- Fourteen of these raise a 0.6 mm brass strip by its edges between strokes of a stamping die, and keep it from wandering sideways.
- Heights are from the underside of the 25 mm die plate. The strip's underside is at 25 mm when clamped and must rise to about 29 mm.
- Each slides in a reamed 6 mm hole whose axis is 2 mm outside the strip's edge.
- Below the die plate the hole widens to 8.5 mm for 15 mm. A 6 mm coil spring pushes up from there, through a 6.8 mm hole in the shoe.
- The plate that clamps the strip comes down to 25.6 mm. Over each lifter it has a flat-bottomed recess, 8 mm wide and 5 mm deep.
- The setter threads new strip by hand.
- Up to 400 strokes a minute, oiled strip.
- 280 a year.

The strip has to be carried up, pulled down and held sideways, so its edge runs in a groove. The groove goes all round, and the lifter may turn freely. That makes it a plain turned part: O1, hardened and ground.

The groove is 1 mm high, from 28.8 to 29.8 mm, which gives the 0.6 mm strip 0.4 mm of room. Its 3.6 mm core stands 0.2 mm from the strip's edge. Outside 4.2 mm diameter the lips flare at 30 degrees to an opening of about 2 mm, which catches a hand-fed end.

The top is at 34.6 mm. The recess floor stops at 25.6 + 5 = 30.6 mm, so it drives the lifter down exactly 4 mm and the groove arrives level with the clamped strip. The strip's edge is not bent.

The 5.88 mm body has 0.12 mm of play. An 8 mm head, 9 mm high, stops the rise under the die plate and can drop 6 mm, 2 mm more than it needs.

The model, in CadQuery:

```python
"""Guide lifter."""

import math
import cadquery as cq

DIE_T = 25
STRIP_T = 0.6
LIFT = 4
LEAD = 0.5
GUIDE_LIFTER_D = 6
GUIDE_LIFTER_NECK = 3.6
GUIDE_LIFTER_GROOVE = 1
FLARE_D, FLARE = 4.2, 30  # from this diameter the groove's lips open out, to catch a strip's end
LIFTER_RELIEF_DEPTH = 5
LIFTER_PLAY = 0.12
LIFTER_HEAD_D = 8
LIFTER_HEAD_H = 9
GUIDE_LIFTER_L, GROOVE_Z = DIE_T + LIFT + STRIP_T + LIFTER_RELIEF_DEPTH, DIE_T + LIFT - (GUIDE_LIFTER_GROOVE - STRIP_T) / 2


def turned(outline):
    """A round body from its half section, as (diameter, z)."""
    return (
        cq.Workplane("XZ")
        .polyline([(d / 2, z) for d, z in outline])
        .close()
        .revolve(360, (0, 0, 0), (0, 1, 0))
    )


d, top, low, high = GUIDE_LIFTER_D - LIFTER_PLAY, GUIDE_LIFTER_L, GROOVE_Z, GROOVE_Z + GUIDE_LIFTER_GROOVE
lip = (d - FLARE_D) / 2 * math.tan(math.radians(FLARE))
lifter = turned([(0, -LIFTER_HEAD_H), (LIFTER_HEAD_D, -LIFTER_HEAD_H), (LIFTER_HEAD_D, 0), (d, 0), (d, low - lip), (FLARE_D, low), (GUIDE_LIFTER_NECK, low),
                 (GUIDE_LIFTER_NECK, high), (FLARE_D, high), (d, high + lip), (d, top - LEAD), (d - 2 * LEAD, top), (0, top)])

result = lifter
```
